Air for a toy's bead launcher comes from a spring-driven piston, and this part turns its stroke into a puff through a sliding nozzle. Take the piston's axis, with zero at its front face at rest and forward positive. The piston is 11.6 mm across, with a 9 × 1.5 O-ring in a 9.4 mm groove at −1.8, and is drawn back about 10.8 mm. A bar 4.4 wide hangs from its underside at −14.4 to −12.5. It lands on a soft ring, 2 mm thick, with up to 62 mJ, three times a second. The nozzle runs on an axis 2.7 mm lower and has a bore of 5.9 mm at its rear, which opens to 6.1 at its front. Forward, it spans 13.2 to 26.0; then it slides back 9.6 mm to let a bead drop in front of it. A 4 × 1 O-ring is to seal it in both places. The casing is 18 mm wide inside. Grease and drips reach everything. Yearly volume: 100,000.

Piston bore, head and spout have to be airtight together, so they are one ABS moulding on a single polished core.

The bore is 11.9 mm at the head and opens slightly toward the back for draft, so the piston's ring is squeezed by about 0.2 mm at rest and 0.1 when cocked. The wall is about 0.95 mm, the head 1.4. The soft ring lies on the head and takes the landing.

The spout stands 2.7 mm below the piston's axis, 5.7 mm outside with a 2.4 mm bore. It ends at 15.9: when the nozzle is back, its front lies at 16.4, so the spout never stands in the bead's way. The ring's groove is at 14.5, the short stretch that the nozzle covers in both positions. It is 4.4 mm across, which squeezes the ring by about 0.21 mm with the nozzle forward, and by 0.12 with it back, where the wider end of its bore lies over the ring. A groove of 4.2 would leave only 0.04 there: too little to seal. Two slides form spout and groove.

A slot 5.2 wide and 3 mm long in the rear underside lets the piston's bar in. Cocked, the piston's ring just passes the slot's end, and fresh air enters. The ring rides back over that edge at every shot, and a sharp edge would nibble it: the slot's edges in the bore have a 0.3 mm radius. The slot's front corners are rounded by as much, so that this radius runs round them without a break. A key on the side keeps the offset spout from turning.

The part in FreeCAD (millimetres):

```python
"""Cylinder. z runs forward along the piston's axis, and y is up; the brief's zero, the piston's front face at rest, lies at z = -20.6. The spout stands below the axis, on the nozzle's."""

import math
import FreeCAD as App
import Part
from FreeCAD import Vector

HIDDEN_DRAFT = math.tan(math.radians(0.7))
BORE_Y = 11  # height of the nozzle's axis; only its distance from AIR_Y counts here
SECTOR_HALF = 2.2
AIR_Y = 13.7  # height of the cylinder's axis, which is the piston's
CYLINDER_X = (-35.3, -17.2)  # from, to
CYLINDER_D, CYLINDER_BORE, CYLINDER_HEAD = 14.1, 11.9, 1.4
CYLINDER_SLOT_END = -32.3
SLOT_R = 0.3  # the slot's front corners, and its edges in the bore, which the piston's ring rides over
CYLINDER_KEY = (4, 3, 1.2)  # long, wide, high
SPOUT = (5.7, 2.4, -4.7)  # outside, bore, end
SPOUT_RING, SPOUT_RING_X = (4, 1), -6.1  # O-ring: bore, cord
SPOUT_GROOVE_D = 4.4  # it stretches the ring, which so seals in the wider end of the nozzle's bore too


def rect(x0, x1, y0, y1, z):
    return Part.makePolygon([Vector(x0, y0, z), Vector(x1, y0, z), Vector(x1, y1, z), Vector(x0, y1, z), Vector(x0, y0, z)])


def wall(x0, x1, y0, y1, root, tip):
    """A rectangle extruded from root to tip, with draft."""
    by = abs(tip - root) * HIDDEN_DRAFT
    return Part.makeLoft([rect(x0, x1, y0, y1, root), rect(x0 + by, x1 - by, y0 + by, y1 - by, tip)], True, True)


def turned(*profile):
    """A profile of (radius, z) revolved about z."""
    points = [Vector(r, 0, z) for r, z in profile]
    return Part.Face(Part.makePolygon(points + points[:1])).revolve(Vector(0, 0, 0), Vector(0, 0, 1), 360)


def post(d, root, tip):
    """A boss or core pin, d across at its tip, with draft."""
    return turned((0, root), (d / 2 + abs(tip - root) * HIDDEN_DRAFT, root), (d / 2, tip), (0, tip))


def cylinder_slot():
    """The piston's bar runs in here, and air. Its front corners are round."""
    slot = wall(-SECTOR_HALF - 0.4, SECTOR_HALF + 0.4, -10, -4, CYLINDER_X[0], CYLINDER_SLOT_END)
    corners = [e for e in slot.Edges
               if abs(e.CenterOfMass.z - CYLINDER_SLOT_END) < 0.001 and abs(e.CenterOfMass.x) > SECTOR_HALF]
    return slot.makeFillet(SLOT_R, corners)


(back, front), (outside, bore, end), (long, wide, tall) = CYLINDER_X, SPOUT, CYLINDER_KEY
floor, groove, half = front - CYLINDER_HEAD, SPOUT_GROOVE_D / 2, 0.65 * SPOUT_RING[1]
nozzle_axis = Vector(0, BORE_Y - AIR_Y, 0)

cylinder = turned((CYLINDER_BORE / 2 + 0.15, back), (CYLINDER_D / 2, back), (CYLINDER_D / 2 - 0.17, front),
                  (0, front), (0, floor), (CYLINDER_BORE / 2, floor))
spout = turned((0, front), (outside / 2, front), (outside / 2, SPOUT_RING_X - half), (groove, SPOUT_RING_X - half),
               (groove, SPOUT_RING_X + half), (outside / 2, SPOUT_RING_X + half),
               (outside / 2, end - 0.15), (outside / 2 - 0.15, end), (0, end))
cylinder = cylinder.fuse(spout.translated(nozzle_axis)).removeSplitter()
cylinder = cylinder.cut(post(bore - 0.05, floor, end).translated(nozzle_axis))

key = wall(-CYLINDER_D / 2 - tall, 0.6 - CYLINDER_D / 2, -wide / 2, wide / 2, back, back + long)
cylinder = cylinder.fuse(key).removeSplitter()
cylinder = cylinder.cut(cylinder_slot()).removeSplitter()

# the slot's edges in the bore
slot_edges = [e for e in cylinder.Edges
              if back + 0.1 < e.CenterOfMass.z < CYLINDER_SLOT_END + 0.1
              and math.hypot(e.CenterOfMass.x, e.CenterOfMass.y) < CYLINDER_BORE / 2 + 0.2]
result = cylinder.makeFillet(SLOT_R, slot_edges)
Part.show(result)
```
